Each arm of a toy robot swings 22° each way as it walks, yet a child can set its pose by hand. This part sits between body and arm. Distances run outward from the body's mid-plane along the shoulder axis. The body, split through that axis, offers an 8 mm hole in a rib at 31.4 to 33 mm and a 22.3 mm hole in its wall at 44.9 to 46.5 mm. A lever with a 4.15 mm eye, lying at 39.3 to 42 mm and 11 mm off the axis, drives the swing; a push-on clip holds it. The arm's shell, 1.6 mm thick with a 6.7 mm hole, starts at 48 mm. An 18 N spring inside it bears on a washer at 57.6 mm, held by a 2.6 mm tapping screw. The arm's weight gives about 20 mN m, and lifting the toy by the arm puts 9 N at 69 mm. Yearly need: 120,000.

The pose is held by friction, so the arm's shell bears on a raised ring about 20 mm across. With 18 N and a friction of 0.2 it holds 18 × 0.2 × 10 = 36 mN m, against 20 from the arm.

Acetal suits a part that slides on three surfaces. A 22 mm journal runs in the body's wall and a 7.8 mm shaft in the rib, some 13 mm apart, which resists tilting. Between them a 27.2 mm plate is wider than the wall's hole, so the hub cannot be pulled out once the body is closed round it.

The crank pin stands on the plate, 4 mm thick and 5 mm long, enough for lever and clip. Outside, a 6.4 mm stub carries shell, spring and washer, with a pilot hole for the screw. Lifting by the arm stresses its root, at 44.4 mm, to about 9 × 24.6 / 28 = 8 MPa.

All features lie along the axis, so the mould needs no slides. The inner shaft is cored to avoid a thick section.

The part in FreeCAD (millimetres):

```python
"""Shoulder hub. About the shoulder's axis. Its face carries the arm by friction; its crank takes the lever."""

import FreeCAD as App
import Part
from FreeCAD import Vector
from math import copysign, radians, tan

BOSS_DRAFT = 0.6
PILOT_D = 2.1
LEVER_X = 39.3
CRANK_R = 11
HUB_D, HUB_X, STUB_D, STUB_END_X = 22, (42.3, 44.4, 48), 6.4, 57.6
HUB_END_X = 29.3
CRANK_PIN_D = 4


def rod(at, lo, hi, d, draft):
    """A round of diameter d at lo that narrows toward hi by the draft (widens, if it is negative)."""
    length = abs(hi - lo)
    return Part.makeCone(d / 2, d / 2 - length * tan(radians(draft)), length,
                         Vector(lo, *at), Vector(copysign(1, hi - lo), 0, 0))


def pilot(at, mouth, end, d=PILOT_D):
    """A cored hole for a tapping screw, of diameter d where the thread grips."""
    return rod(at, mouth, end, d + 0.08, BOSS_DRAFT)


def turned(profile):
    """A profile of corners (r, height) turned about the X axis."""
    pts = [Vector(x, 0, r) for r, x in profile]
    face = Part.Face(Part.makePolygon(pts + pts[:1]))
    return face.revolve(Vector(0, 0, 0), Vector(1, 0, 0), 360)


plate, journal, face = HUB_X
hub = turned([(0, HUB_END_X), (3.85, HUB_END_X), (4, plate), (HUB_D / 2 + 2.6, plate), (HUB_D / 2 + 2.5, journal), (HUB_D / 2, journal), (HUB_D / 2 - 0.05, face), (HUB_D / 2 - 1.8, face),
              (HUB_D / 2 - 1.9, journal), (STUB_D / 2 + 0.1, journal), (STUB_D / 2 - 0.05, STUB_END_X), (0, STUB_END_X)])
hub = hub.fuse(rod((CRANK_R, 0), plate + 1, LEVER_X - 2, CRANK_PIN_D + 0.05, BOSS_DRAFT))
hub = hub.cut(rod((0, 0), HUB_END_X - 1, journal - 1.8, 4.6, BOSS_DRAFT))
hub = hub.cut(pilot((0, 0), STUB_END_X + 1, journal + 0.5))

result = hub.removeSplitter()
Part.show(result)
```
